In a pressure washer's unloader, a hardened 45 degree cone shuts on this part and lifts 1.2 mm to let 16 L/min back to the pump inlet. Take the housing's lower face as datum. Above it are a 19.5 mm pilot bore 5.3 mm deep and an M18 x 1 thread; the cone must meet an 8 mm edge 12 mm above. Below, 6 mm away, is the inlet fitting, with a 12 mm bore 11 mm deep that the water must enter without leaking. Up to 255 bar acts above the seat, inlet pressure below. The cone's guide is in line with the pilot bore. Water may carry grit. We build 4,000 a year.

The edge is cut by fast water each time the valve opens, so the part is 420 stainless. Only its mouth is induction-hardened and ground; the thread stays soft and tough.

A thread alone would not centre the edge under the cone. A 19.45 mm pilot in the 19.5 mm bore does, and an O-ring between pilot and thread holds the pressure. That pressure pushes the seat out with 25.5 MPa x 299 mm² = 7.6 kN, which the M18 thread carries.

The bore is 8 mm at the mouth and narrows to 6 mm, where 16 L/min runs at about 9.5 m/s. Below, an 11.9 mm tail with its own O-ring slides 9.5 mm into the fitting, 1.5 mm short of the bottom, so the two housings need not be spaced exactly.

The part is turned from 22 mm hexagon bar. The hexagon left for the spanner is 5 mm thick and fits the 6 mm gap.

CAD program (FreeCAD, mm):

```python
"""Bypass seat, drawn upside down: Z = 0 is the housing's lower face, and +Z points down to the inlet fitting."""

import FreeCAD as App
import Part
from FreeCAD import Vector
from math import cos, radians, sin

PLAY = 0.05
PILOTED_L = 12
BYPASS_BORE = 8
PILOTED_END = [(16.6, -PILOTED_L), (18, 0.7 - PILOTED_L), (18, -5.3), (16.3, -5.3), (16.3, -2.5), (19.5 - PLAY, -2.5), (19.5 - PLAY, 0)]  # the M18 x 1 end, with the O-ring's groove and the pilot that centres it


def spun(rows):
    """Revolves an outline of (diameter, height) rows about the Z axis."""
    points = [Vector(d / 2, 0, z) for d, z in rows]
    outline = Part.makePolygon(points + points[:1])
    return Part.Face(outline).revolve(Vector(0, 0, 0), Vector(0, 0, 1), 360)


def hexagon(af, z0, z1):
    """A hexagon with chamfered corners."""
    corners, c = af / cos(radians(30)), 0.06 * af
    end, height = corners - 2 * c, z1 - z0
    # two 45 degree cones that meet outside the corners
    cones = spun([(0, z0), (end, z0), (end + height, (z0 + z1) / 2), (end, z1), (0, z1)])
    # turn their seam to the middle of a flat, to keep each corner's chamfer in one piece
    cones = cones.rotated(Vector(0, 0, 0), Vector(0, 0, 1), 30)
    points = [Vector(corners / 2 * cos(radians(a)), corners / 2 * sin(radians(a)), z0) for a in range(0, 360, 60)]
    prism = Part.Face(Part.makePolygon(points + points[:1])).extrude(Vector(0, 0, height))
    return prism.common(cones)


SEAT_HEX, SEAT_TAIL, TAIL_GROOVE, SEAT_MOUTH = 5, 15.5, 11.5, -7

tail = [(11.9, 0), (11.9, TAIL_GROOVE - 1.1), (9.6, TAIL_GROOVE - 1.1), (9.6, TAIL_GROOVE + 1.1), (11.9, TAIL_GROOVE + 1.1), (11.9, SEAT_TAIL - 0.5), (10.9, SEAT_TAIL)]

body = spun([(0, -PILOTED_L), *PILOTED_END, *tail, (0, SEAT_TAIL)])
body = body.fuse(hexagon(22, 0, SEAT_HEX)).removeSplitter()

bottom = Vector(0, 0, -PILOTED_L)
through = Part.makeCylinder(6 / 2, PILOTED_L + SEAT_TAIL, bottom)
mouth = Part.makeCylinder(BYPASS_BORE / 2, SEAT_MOUTH + PILOTED_L, bottom)

result = body.cut(through).cut(mouth)
Part.show(result)
```
